- Carries a loudspeaker and its round grille in the flank of a domed robot base, and trims the hole in the dome.
- Dome: ABS shell, outside radius 220 mm, 3 mm thick, with a hole of 88 mm. Distances below run from the dome's centre along the hole's axis.
- Loudspeaker: 105 g, square frame of 52 mm and 1 mm thick, four holes on a 42 mm square, basket 47 mm across behind the frame. The frame's back lies at 209 mm.
- Grille: flat steel disc, 83 mm across and 0.76 mm thick. Removable tape holds it, since it must come off to reach the speaker.
- No fastener may show on the dome.
- Dry indoor use; 200 a year.

The dome is curved and the grille is flat, so the housing has to join the two. Its 99 mm bezel is hollowed underneath to a sphere of 220.15 mm, which leaves 0.15 mm for adhesive, and it overlaps the hole's edge by 5.5 mm. A plug of 87.4 mm drops into the 88 mm hole and centres it.

The speaker goes in from outside, onto a 2.5 mm floor with a 48.5 mm opening for the basket. Behind the floor four 7 mm bosses make room for thread-forming screws. The grille is taped to a ledge 1.75 mm wide round an 80 mm opening, flush with the bezel but for the tape's thickness, and hides those screws. About 7 mm of air remains between the speaker's frame and the grille.

A spherical underside, a recess and rear bosses in one piece would need a mould with two shaped halves. At 200 a year I print it in nylon powder and paint it with the dome.

The part in FreeCAD (millimetres):

```python
"""Speaker housing."""

import FreeCAD as App
import Part
from FreeCAD import Vector

DOME_R = 220
BOND = 0.15
SPEAKER_HOLE_D = 88
BEZEL_D = 99
BEZEL_R = 217.5
GRILLE_D = 83
GRILLE_T = 0.76
SPEAKER_SEAT_R = 209
SPEAKER_CUT_D = 48
SPEAKER_PITCH = 42
WALL = 2.5
PILOT_D = 2.3


def corners(size, inset):
    return [(a * (size[0] / 2 - inset), b * (size[1] / 2 - inset)) for a in (-1, 1) for b in (-1, 1)]


SPEAKER_SCREWS = corners((SPEAKER_PITCH, SPEAKER_PITCH), 0)


def rounds(points, d, z0, z1):
    """Round bosses or holes from z0 to z1."""
    return [Part.makeCylinder(d / 2, z1 - z0, Vector(x, y, z0)) for x, y in points]


def disc(d, z0, z1):
    return rounds([(0, 0)], d, z0, z1)[0]


housing = disc(BEZEL_D, SPEAKER_SEAT_R, BEZEL_R)
top_edges = [e for e in housing.Edges if e.CenterOfMass.z > BEZEL_R - 0.01]
housing = housing.makeFillet(1, top_edges)
dome = Part.makeSphere(DOME_R + BOND)
dome.rotate(Vector(0, 0, 0), Vector(1, 0, 0), 90)
housing = housing.cut(dome)
housing = housing.fuse(disc(SPEAKER_HOLE_D - 0.6, SPEAKER_SEAT_R - WALL, BEZEL_R)).removeSplitter()
housing = housing.fuse(rounds(SPEAKER_SCREWS, 7, SPEAKER_SEAT_R - 9, SPEAKER_SEAT_R)).removeSplitter()
housing = housing.cut(disc(GRILLE_D + 0.5, BEZEL_R - GRILLE_T, BEZEL_R))
housing = housing.cut(disc(GRILLE_D - 3, SPEAKER_SEAT_R, BEZEL_R))
housing = housing.cut(disc(SPEAKER_CUT_D + 0.5, SPEAKER_SEAT_R - 9, BEZEL_R))
housing = housing.cut(rounds(SPEAKER_SCREWS, PILOT_D, SPEAKER_SEAT_R - 9, SPEAKER_SEAT_R))

result = housing.removeSplitter()
Part.show(result)
```
